Dry box for a pool robot's electrics; 0.2 bar outside. Origin: middle of its underside.

- Cover: flat, at z 78.5, on a 3 mm silicone cord. Twelve 2.9 × 13 screws at (±57.5, ±15), (±57.5, ±45), (±22, ±73.5).
- Filter: 105.5 × 137.5 opening, top at z 66.5. The box passes through, tilting, and must close on that top all round.
- Battery: 56 × 19 × 68, upright, central.
- Motors: two, 36 mm across, hanging from the cover at (0, ±33) down to z 18.
- Ballast: two bars 14 × 100 × 22 at x ±38, screws from above at y ±35; under each, a 9 mm seat drilled 12 deep into the bar's underside with a 118° point.
- Board: underside z 11, screws (±12, −55), (0, −18).
- Through the floor: button (0, −38), 12 mm, its boot's 17.2 flange under a ring with three screws on radius 12, landing at z 6.5; lamp (−16, −38), 4 mm; M8 charge socket (−17, 48), 13 mm hexagon flange, seat z 6, 16 mm plug below, tethered by a 4 mm peg at (−17, 18); M3 probes (17, 24), (17, 50), 8 mm hexagon heads, seat z 1.5.

50,000 yearly.

Pressure and sealing come first. PC-ABS is stiff and tough, and one moulding leaves only the cover joint and the floor fittings to seal, besides the motor shafts in the cover. Walls are 3 mm. The floor spans 91 mm, so 0.2 bar gives about 0.5 × 0.02 × 91² / 3² = 9 MPa, before the holes.

The box is 100 × 132 at the top and drafts 1.2 degrees, which leaves about 3 mm of room in the filter. The cord lies in a groove 3.9 wide and 2.3 deep, squeezed by 23 %. The twelve screws stand outside it, so their holes can't leak inward. Two gussets per boss carry the screw's pull under the groove to the wall.

An apron hangs from the flange to z 66.5. It ties the bosses together and closes on the filter.

Inside, a cradle 30 high holds the battery. The ballast bosses have conical tips that enter the bars, so these lie only 0.5 above the floor. Hexagon pockets keep socket and probes from turning while their nuts are tightened from inside. The tether's peg gets a blind boss.

The model, in CadQuery:

```python
"""Box. The dry room for motors, battery and board. Heights count from the pool's floor, so the underside lies at z = 15.5"""

import math
import cadquery as cq

DRAFT = 1.0  # degrees, on bosses and walls
RIB_DRAFT = 0.6
RIM_Z = 80
FRAME_T = 2
FRAME_Z = RIM_Z + FRAME_T
BOX, BOX_R, BOX_WALL, BOX_DRAFT = (100, 132), 16, 3, 1.2
BOX_Z, BOX_TOP_Z, FLANGE_T, FLANGE_W = 15.5, 94, 4.2, 7.5
APRON_T, GUSSET_T, GUSSET_PITCH = 2.2, 1.8, 4.4
BOX_FLOOR_Z = BOX_Z + BOX_WALL
GASKET_OUT = 1
GROOVE = (3.9, 2.3)
BOX_SCREWS = [(57.5, 15), (57.5, 45), (22, 73.5)]
PACK = (56, 19, 67.6)
CRADLE_H = 30
BALLAST_X = 38
BALLAST_Z = BOX_FLOOR_Z + 0.5
BALLAST_SCREW_Y = 35
BALLAST_SEAT = (9, 12)
DRILL_POINT = 118
BOARD_Z = 26.5
BOARD_SCREWS = [(-12, -55), (12, -55), (0, -18)]
BUTTON_AT, LAMP_AT, PORT_AT = (0, -38), (-16, -38), (-17, 48)
PROBES = [(17, 24), (17, 50)]
PROBE_D = 3
PROBE_HEAD = (8, 1.5)
PROBE_Z, PROBE_PAD_D = BOX_Z + PROBE_HEAD[1], 14
BUTTON_D, BUTTON_SEAT_D, COLLAR_D, COLLAR_Z = 12, 18, 22, 22
RING_SCREWS = 3
RING_SCREW_R = 12
PORT_D, PORT_Z, PORT_THREAD, PORT_FLANGE = 16, 21.5, 8, (13, 2)  # the flange is a hexagon
TETHER_L = 30
PEG_D = 4
PEG_L = 7
RING_SEAT = (3.7, 1.15)
PIPE_D = 4
TINY_PILOT = 1.75
TINY_BOSS = 5.4
SMALL_PILOT = 2.3
SMALL_BOSS = 6.6
LARGE_PILOT = 2.8
LARGE_BOSS = 8


def slope(degrees):
    return math.tan(math.radians(degrees))


def four(x, y):
    return [(sx * x, sy * y) for sx in (-1, 1) for sy in (-1, 1)]


def post(d, z0, z1, draft=DRAFT):
    """A round boss or hole along z: d across at z0, narrowing by the draft toward z1."""
    height, base, up = abs(z1 - z0), cq.Vector(0, 0, z0), cq.Vector(0, 0, math.copysign(1, z1 - z0))
    if not draft:
        return cq.Solid.makeCylinder(d / 2, height, base, up)
    return cq.Solid.makeCone(d / 2, d / 2 - height * slope(draft), height, base, up)


def pilot(d, z0, z1):
    """Cored hole for a thread-forming screw that enters at z0; d is its mean diameter."""
    return post(d + abs(z1 - z0) * slope(RIB_DRAFT), z0, z1, RIB_DRAFT)


def hexagon(across, z0, z1):
    return (
        cq.Workplane("XY", origin=(0, 0, z0))
        .polygon(6, across / math.cos(math.pi / 6))
        .extrude(z1 - z0)
        .val()
    )


def at(points, shape):
    """Copies of a shape, one at each point."""
    return cq.Workplane("XY").pushPoints(points).eachpoint(lambda loc: shape.moved(loc))


def rounded(width, height, r):
    return cq.Sketch().rect(width, height).vertices().fillet(r)


def box_plan(grow):
    """The sealed box's outline at its top, grown all round."""
    return rounded(BOX[0] + 2 * grow, BOX[1] + 2 * grow, BOX_R + grow)


def prism(plan, z0, z1, draft=0):
    """A plan drawn at z0 and extruded to z1, narrowing by the draft."""
    return cq.Workplane("XY", origin=(0, 0, z0)).placeSketch(plan).extrude(z1 - z0, taper=draft)


def box_screws():
    return [place for x, y in BOX_SCREWS for place in four(x, y)]


def ballast_seat():
    """A drilled seat in the ballast; its cone centres the bar on its boss"""
    r, depth = BALLAST_SEAT[0] / 2, BALLAST_SEAT[1]
    return (
        cq.Workplane("XZ")
        .polyline([(0, -1), (r, -1), (r, depth), (0, depth + r / slope(DRILL_POINT / 2))])
        .close()
        .revolve(360, (0, 0, 0), (0, 1, 0))
    )


box = prism(box_plan(0), BOX_TOP_Z, BOX_Z, BOX_DRAFT).faces("<Z").edges().fillet(3)

# An apron hangs from the flange and ties the screw bosses together. It shuts on the filter's frame, so that no water passes the mesh by
apron = prism(box_plan(FLANGE_W), BOX_TOP_Z, FRAME_Z, DRAFT).cut(
    prism(box_plan(FLANGE_W - APRON_T), FRAME_Z, BOX_TOP_Z - FLANGE_T, DRAFT)
)
box = box.union(apron)

# Two gussets carry each boss's pull under the gasket's groove to the wall
gussets = (
    cq.Workplane("XY", origin=(0, 0, BOX_TOP_Z - 1))
    .center(-FLANGE_W / 2 - 1.2, 0)
    .rarray(1, GUSSET_PITCH, 1, 2)
    .rect(FLANGE_W, GUSSET_T)
    .extrude(FRAME_Z + 2 - BOX_TOP_Z, taper=RIB_DRAFT)
)
for x, y in box_screws():
    turn = (0 if x > 0 else 180) if abs(x) > BOX[0] / 2 else math.copysign(90, y)
    box = box.union(gussets.rotate((0, 0, 0), (0, 0, 1), turn).translate((x, y, 0)))

box = (
    box.union(at(box_screws(), post(SMALL_BOSS + 0.8, BOX_TOP_Z, FRAME_Z)))
    .cut(at(box_screws(), pilot(SMALL_PILOT, BOX_TOP_Z, FRAME_Z)))
    .cut(prism(box_plan(-BOX_WALL), BOX_TOP_Z, BOX_FLOOR_Z, BOX_DRAFT))
)
groove = prism(box_plan(GASKET_OUT + GROOVE[0] / 2), BOX_TOP_Z, BOX_TOP_Z - GROOVE[1]).cut(
    prism(box_plan(GASKET_OUT - GROOVE[0] / 2), BOX_TOP_Z, BOX_TOP_Z - GROOVE[1])
)
box = box.cut(groove)

# Battery cradle
cradle_z = BOX_FLOOR_Z + CRADLE_H
box = box.union(
    prism(rounded(PACK[0] + 5.2, PACK[1] + 5.2, 3), BOX_FLOOR_Z, cradle_z, RIB_DRAFT)
).cut(
    prism(rounded(PACK[0] + 1.2, PACK[1] + 1.2, 1), cradle_z, BOX_FLOOR_Z, RIB_DRAFT)
)

# Bosses for board and ballast
box = box.union(at(BOARD_SCREWS, post(SMALL_BOSS, BOX_FLOOR_Z, BOARD_Z))).cut(
    at(BOARD_SCREWS, pilot(SMALL_PILOT, BOARD_Z, BOARD_Z - 8.6))
)
boss_z = BALLAST_Z + BALLAST_SEAT[1] + 1.4
ballast_screws = four(BALLAST_X, BALLAST_SCREW_Y)
ballast_boss = cq.Workplane(obj=post(LARGE_BOSS, BOX_FLOOR_Z, boss_z)).intersect(
    ballast_seat().translate((0, 0, BALLAST_Z))
)
box = box.union(at(ballast_screws, ballast_boss.val())).cut(
    at(ballast_screws, pilot(LARGE_PILOT, boss_z, BOX_FLOOR_Z))
)

# Button, lamp, charge port and probes pass through the floor
ring_screws = [
    (
        BUTTON_AT[0] + RING_SCREW_R * math.cos(2 * math.pi * i / RING_SCREWS),
        BUTTON_AT[1] + RING_SCREW_R * math.sin(2 * math.pi * i / RING_SCREWS),
    )
    for i in range(RING_SCREWS)
]
box = (
    box.union(at([BUTTON_AT], post(COLLAR_D + 0.2, BOX_FLOOR_Z, COLLAR_Z)))
    .union(at(ring_screws, post(TINY_BOSS, BOX_FLOOR_Z, COLLAR_Z)))
    .cut(at(ring_screws, pilot(TINY_PILOT, COLLAR_Z, COLLAR_Z - 4.8)))
    .cut(at([BUTTON_AT], post(BUTTON_SEAT_D + 0.12, COLLAR_Z, BOX_FLOOR_Z)))
    .cut(at([BUTTON_AT], post(BUTTON_D, BOX_Z, BOX_FLOOR_Z, 0)))
    .cut(at([LAMP_AT], post(PIPE_D + 0.1, BOX_Z, BOX_FLOOR_Z, 0)))
)

# Hexagon pockets hold the socket and the probes while their nuts are tightened
box = (
    box.union(at([PORT_AT], post(PORT_D + 2 * BOX_WALL, BOX_FLOOR_Z, PORT_Z + BOX_WALL)))
    .cut(at([PORT_AT], post(PORT_D + 0.1, BOX_Z, PORT_Z - PORT_FLANGE[1], RIB_DRAFT)))
    .cut(at([PORT_AT], hexagon(PORT_FLANGE[0] + 0.2, PORT_Z - PORT_FLANGE[1], PORT_Z)))
    .cut(at([PORT_AT], post(PORT_THREAD + RING_SEAT[0], PORT_Z, PORT_Z + RING_SEAT[1], 0)))
    .cut(at([PORT_AT], post(PORT_THREAD + 0.2, PORT_Z, PORT_Z + BOX_WALL, 0)))
)

# Blind boss for the peg of the plug's tether
peg_at = (PORT_AT[0], PORT_AT[1] - TETHER_L)
box = box.union(at([peg_at], post(PEG_D + 4.4, BOX_FLOOR_Z, BOX_Z + PEG_L + 3))).cut(
    at([peg_at], pilot(PEG_D, BOX_Z, BOX_Z + PEG_L + 0.6))
)

box = (
    box.union(at(PROBES, post(PROBE_PAD_D, BOX_FLOOR_Z, PROBE_Z + BOX_WALL)))
    .cut(at(PROBES, hexagon(PROBE_HEAD[0] + 0.2, BOX_Z, PROBE_Z)))
    .cut(at(PROBES, post(PROBE_D + RING_SEAT[0], PROBE_Z, PROBE_Z + RING_SEAT[1], 0)))
    .cut(at(PROBES, post(PROBE_D + 0.2, PROBE_Z, PROBE_Z + BOX_WALL, 0)))
)

result = box
```
